- Seals the cover of a robot's swivel motor against dust, spatter and splashing (IP54). Gear grease may reach it from inside.
- Datum: the motor's axis.
- Below: a milled iron rim, Ø168 inside and about Ø182 outside, with Ø19 bosses at the screws.
- Above: the cover's rim, about Ø170 inside and Ø180 outside, with wider bosses over the same screws.
- Four M6 screws on a Ø166 circle, 90° apart.
- The faces stand 0.8 mm apart when screwed down. Nothing moves.
- The cover comes off for service.
- One for each robot, 100 a year.

Grease rules out rubbers that swell in it, so this is NBR. Sheet 1 mm thick is squeezed by a fifth in the 0.8 mm gap. At 100 a year I have it laser-cut, which needs no die.

The ring is Ø179 outside and Ø168 inside, 5.5 mm wide, and follows the two rims. The screws sit on a radius of 83 mm, just inside the ring's inner edge at 84 mm, so a plain ring would be cut open at each of them. I add a Ø16 lug round each screw, which stays within the 19 mm bosses.

The holes are 6.6 mm. That leaves 4.7 mm of rubber on the inner side and 3.2 mm towards the outside, so the seal runs unbroken past every screw.

CAD program (FreeCAD, mm):

```python
"""Swivel gasket."""

import FreeCAD as App
import Part
from FreeCAD import Vector

Z = Vector(0, 0, 1)
GASKET_T = 1
CLEAR = {3: 3.4, 4: 4.5, 5: 5.5, 6: 6.6, 8: 9, 10: 11, 12: 13.5, 16: 18}
TUB_R = 91
# the swivel motor's cover
CUP_R = TUB_R - 2
CUP_PCD = 166
CUP_WALL = 5


def ring(count, pcd, d):
    first = Part.makeCylinder(d / 2, GASKET_T, Vector(pcd / 2, 0, 0))
    return [first.rotated(Vector(0, 0, 0), Z, 360 * k / count) for k in range(count)]


def gasket(outside, inside, lugs, screws):
    """A rim with lugs round its screws."""
    opening = inside.cut(lugs)
    return outside.cut(opening).cut(screws).removeSplitter()


def disc(d):
    return Part.makeCylinder(d / 2, GASKET_T)


lugs = ring(4, CUP_PCD, 16)
screws = ring(4, CUP_PCD, CLEAR[6])

result = gasket(disc(2 * CUP_R + 1), disc(2 * (CUP_R - CUP_WALL)), lugs, screws)
Part.show(result)
```
